After the slats have been cut off, two carrier strips of 0.5 mm aluminium leave a stamping die, and each must be cropped into scrap at every stroke. The cut runs straight across up to 33 mm of strip and takes 70 N per mm. The cropping tool stands in a fitted pocket, 24 x 56 mm with 3.5 mm corners and 8 mm deep, of a steel bracket; the 56 mm side lies along the cut. Taking the shoe under the bracket as zero, the pocket's floor is at 14 mm and the top of the strip at 85.5 mm when the die is shut. The tool should pass through the strip and about 1 mm into the lower die. It can be reached only from its cutting end, which will lose 2.5 mm to regrinding. Yearly need: four.

The crop takes 33 x 70 = 2.3 kN along one long edge. The pocket takes the side thrust, so the block fills it: 24 x 56 mm with 3.5 mm corners. From the floor at 14 mm to 1.5 mm beyond the strip's top makes it 73 mm high.

Only an edge that lasts asks for a special steel. The block is D2, milled from bar, drilled, hardened to 60 HRC and ground.

Two M10 screws go in from the cutting end, 29 mm apart along the block, through the bracket into threads in the shoe. Their 17 mm recesses leave 3.5 mm of wall on each long side. At 15 mm deep they put the 10 mm heads 5 mm below the cutting face, and 2.5 mm below it when the regrinding is used up. After each regrind a flat steel shim, as thick as what was ground off and drilled for the two screws, goes under the block in the pocket. Without it the full 2.5 mm would leave the block 1 mm short of the strip.

CAD program (build123d, mm):

```python
"""End block, cutting end up. Here z = 0 is the pocket's floor, 14 mm from the shoe."""

from build123d import *

def both(points):
    """Each place on both sides of the block's middle, along its length."""
    return [(x, side * y) for x, y in points for side in (1, -1)]


def rect(w, h, x=0, y=0):
    return [(x - w / 2, y - h / 2), (x + w / 2, y - h / 2), (x + w / 2, y + h / 2), (x - w / 2, y + h / 2)]


STRIPPER_T = 35
BACKING_T, PLATE_T = 16, 30
STROKE, RESERVE = 9.5, 4.5
TRAVEL = STROKE + RESERVE
PLATE_TOP = BACKING_T + PLATE_T
STRIPPER_Z = PLATE_TOP + TRAVEL
FACE = STRIPPER_Z + STRIPPER_T
CUT = 1.5
CORNER_R = 3.5
CLEAR = {5: 5.5, 6: 6.6, 8: 9, 10: 11, 12: 13.5, 20: 22}  # ISO 273
CBORE = {5: 10, 8: 14, 10: 17, 12: 22}
BLOCK_Z, BLOCK_CBORE = 14, 15  # the pocket's floor; the screws' heads lie below the sharpening allowance
BLOCK_W = 24
BLOCK_L = 56
BLOCK_H = FACE - STROKE + CUT - BLOCK_Z
BLOCK_HOLES = both([(0, 14.5)])


def front(points, z):
    """Places at height z, as seen from the working face."""
    return [Location((p[0], p[1], z), (0, 0, p[2] if len(p) > 2 else 0)) for p in points]


def rounded(outlines, z=0, play=0):
    """The outlines as one sketch at height z, with round corners."""
    with BuildSketch(Plane.XY.offset(z)) as s:
        for points in outlines:
            Polygon(*points, align=None)
        fillet(s.vertices(), CORNER_R)
        if play:
            offset(amount=play)
    return s.sketch


with BuildPart() as p:
    extrude(rounded([rect(BLOCK_W, BLOCK_L)]), BLOCK_H)
    with Locations(*front(BLOCK_HOLES, BLOCK_H)):
        CounterBoreHole(CLEAR[10] / 2, CBORE[10] / 2, BLOCK_CBORE)

result = p.part
```
